This part closes one end of an air cylinder and guides its 16 mm rod. Two per cylinder makes 6,000 a year.

All depths run inward from the housing's end face. The bore is 40.025 mm. It opens at 30° to the axis, reaching 41 mm diameter at 7.3 mm depth. A circlip 1.75 mm thick sits from 3.8 mm, and its lugs reach in to 31.7 mm diameter. A 3 mm air hole enters the bore at 13.5 mm and must stay open. The piston's rubber bumper, 19 to 28 mm in diameter, lands at 15 mm.

Fit a 16 x 18 x 8 bush, a 16 x 22 x 4 rod seal with wiper, and a 37.5 x 1.5 O-ring. Air pushes outward with 1.6 kN at proof. A stop on the rod may push inward with 1,056 N, on a ring from 20.5 to 28.8 mm diameter. Nothing may stand proud of the end face, which is a mounting face.

Air pushes this piece onto the circlip and the stop pushes it back, so it needs a firm face each way. A flat at 5.7 mm meets the clip with 0.15 mm of play. A 30° cone meets the housing over 54 mm² of projected area, about 20 MPa at 1,056 N.

It is turned from 6061-T6 bar and anodised. Clip face, cone, bush seat and seal grooves are cut in one chucking, since the distance from clip face to cone sets the play.

The 28 mm boss passes inside the clip's lugs and ends 0.5 mm below the mounting face. The rod seal snaps in behind a lip of 19.5 mm bore. The bush is pressed in from the other side against a 1 mm web. The O-ring groove, 37.6 mm in diameter, squeezes the 1.5 mm cord by about a fifth. From 12 mm inward the nose drops to 36 mm, leaving a 2 mm passage for air.

The part in CadQuery (millimetres):

```python
"""Cover."""

from math import radians, tan
import cadquery as cq

BORE = 40
EDGE = 0.3  # broken edges and small lead-ins
LEAD_IN = 0.5
SEAT_D, SEAT_DEPTH, SEAT_ANGLE = 41, 7.3, 30  # the cone carries the cover and leads the seals in
CLIP_LIP = 3.8
COVER_END = 15
CLIP_T = 1.75
COVER_PLAY = 0.15
BOSS_D, BOSS_SUNK = 28, 0.5  # stays below the mounting face when air lifts the cover against its clip
FLANGE_D, FLANGE_AT = SEAT_D - 0.1, CLIP_LIP + CLIP_T + COVER_PLAY
COVER_SPIGOT_D, COVER_SPIGOT_END = BORE - 0.1, 12
COVER_NOSE_D = 36  # port air passes round it
ORING_GROOVE_W = 2
ORING_GROOVE_DEPTH = 1.2
COVER_ORING_AT = 9
COVER_GROOVE_D = BORE - 2 * ORING_GROOVE_DEPTH
SEAL_MOUTH_D, SEAL_LIP = 19.5, 1
ROD_SEAL_D = 22
ROD_SEAL_AT = BOSS_SUNK + SEAL_LIP
ROD_SEAL_GROOVE_W = 4.5
ROD_WAY_D = 16.6
BUSH_D, BUSH_L = 18, 8  # wrapped bush 1608 in an H7 seat
BUSH_AT = COVER_END - BUSH_L


def seat_depth(d):
    """How far below the body's end face the cover's conical seat has the diameter d."""
    return SEAT_DEPTH + (SEAT_D - d) / 2 / tan(radians(SEAT_ANGLE))


def turned(*points):
    """The solid revolved about Z, from (diameter, z) points."""
    profile = cq.Workplane("XZ").polyline([(d / 2, z) for d, z in points]).close()
    return profile.revolve(360, (0, 0, 0), (0, 1, 0))


def band(bore, d, start, length):
    """A plain ring or groove about Z."""
    return turned((bore, start), (d, start), (d, start + length), (bore, start + length))


def rims(part, *places):
    """The circular edges at the given (diameter, z) places."""
    return part.edges("%CIRCLE").filter(
        lambda e: any(abs(2 * e.radius() - d) < 1e-3 and abs(e.Center().z - z) < 1e-3 for d, z in places)
    )


cover = turned(
    (ROD_WAY_D, BOSS_SUNK), (BOSS_D, BOSS_SUNK), (BOSS_D, FLANGE_AT), (FLANGE_D, FLANGE_AT), (FLANGE_D, seat_depth(FLANGE_D)),
    (COVER_SPIGOT_D, seat_depth(COVER_SPIGOT_D)), (COVER_SPIGOT_D, COVER_SPIGOT_END),
    (COVER_NOSE_D, COVER_SPIGOT_END), (COVER_NOSE_D, COVER_END), (ROD_WAY_D, COVER_END))
cover = cover.cut(band(COVER_GROOVE_D, SEAT_D, COVER_ORING_AT, ORING_GROOVE_W))
# Rod seal groove behind its retaining lip, and the bush's seat
cover = (
    cover
    .cut(band(0, SEAL_MOUTH_D, BOSS_SUNK, SEAL_LIP))
    .cut(band(0, ROD_SEAL_D, ROD_SEAL_AT, ROD_SEAL_GROOVE_W))
    .cut(band(0, BUSH_D, BUSH_AT, BUSH_L))
)
cover = rims(cover, (BOSS_D, BOSS_SUNK), (COVER_NOSE_D, COVER_END), (BUSH_D, COVER_END)).chamfer(LEAD_IN)
cover = rims(cover, (SEAL_MOUTH_D, BOSS_SUNK), (COVER_SPIGOT_D, COVER_SPIGOT_END), (FLANGE_D, FLANGE_AT)).chamfer(EDGE)

result = cover
```
